One bay in the right side of an outdoor vehicle's body needs a wall that lets the cooling air out and holds the charging socket. The bay is 235 mm long, between a pivot plate and the front panel, and 130 mm high. From its centre, with x forward and y up, M4 screws enter the frame's slots at (±82; ±55). A 57 mm air passage is centred at (57.5; 0), under a 100 × 94 mm hood held by four 3.9 mm screws from inside, 25 mm either way from that centre. The socket has an M16 thread, 11 mm long with a 5 mm nut, and sits at (−79.5; 15). The wall carries only the push of a plug, but must keep out rain and stand temperatures from 5 to 35 °C. One is needed a year.

The frame carries the body's loads, so this wall only has to close the bay. A 3 mm sheet of black acrylic does that: the laser leaves clean edges and it needs no paint. The price is that a hard blow can crack it.

The sheet is 234.4 mm long. Acrylic grows by about 0.5 mm over 30 K at this length, and the 0.6 mm left in the bay takes that up. Silicone closes the slits at both ends.

The screws of the hood lie 35.4 mm from the centre of the 57 mm opening, which leaves 4.6 mm of acrylic between the opening and their 4.5 mm holes. The frame screws also get 4.5 mm holes, and their heads stay clear of the hood. The socket's hole is 16.2 mm; panel and nut use 8 mm of its 11 mm thread.

The part in CadQuery (millimetres):

```python
"""Vent panel."""

import cadquery as cq


def grid(u, v):
    return [(a, b) for a in u for b in v]


def both(size):
    return -size, size


CLEAR = {3: 3.4, 4: 4.5, 5: 5.5, 6: 6.6}
PIVOT_Y = 20
PROFILE = 20
BODY_L = 570
BODY_H = 130
BODY_Z = 398
RAIL_Z = (BODY_H - PROFILE) / 2
MID_Z = BODY_Z + BODY_H / 2
PANEL_T = 3
PIVOT_PLATE_W = 100
SIDE_PANEL_L = (BODY_L - PIVOT_PLATE_W) / 2
SIDE_PANEL_Y = (BODY_L - SIDE_PANEL_L) / 2
SIDE_SCREWS = grid(both(82), both(RAIL_Z))
HOOD_Y = 245
FAN_PITCH = 50
FAN_BORE = 57
ISOLATOR_Y = 108
ISOLATOR_Z = 478


def side_blank():
    """Its ends are bedded on silicone, which shuts the slits beside them."""
    return (
        cq.Workplane("XY")
        .rect(SIDE_PANEL_L - 0.6, BODY_H)
        .pushPoints(SIDE_SCREWS)
        .circle(CLEAR[4] / 2)
        .extrude(PANEL_T)
    )


FAN_AT = (PIVOT_Y + SIDE_PANEL_Y - HOOD_Y, 0)
ISOLATOR_AT = (PIVOT_Y + SIDE_PANEL_Y - ISOLATOR_Y, ISOLATOR_Z - MID_Z)
VENT_AT, CHARGE_AT = ((-x, y) for x, y in (FAN_AT, ISOLATOR_AT))  # straight across from a fan and a switch in the body's left side, whose x runs rearward
GLAND_HOLE = 16.2


def make_vent_panel():
    return (
        side_blank()
        .faces(">Z")
        .workplane(origin=(0, 0, 0))
        .pushPoints([CHARGE_AT])
        .hole(GLAND_HOLE)
        .pushPoints([VENT_AT])
        .hole(FAN_BORE)
        .center(*VENT_AT)
        .rarray(FAN_PITCH, FAN_PITCH, 2, 2)
        .hole(CLEAR[4])
    )


result = make_vent_panel()
```
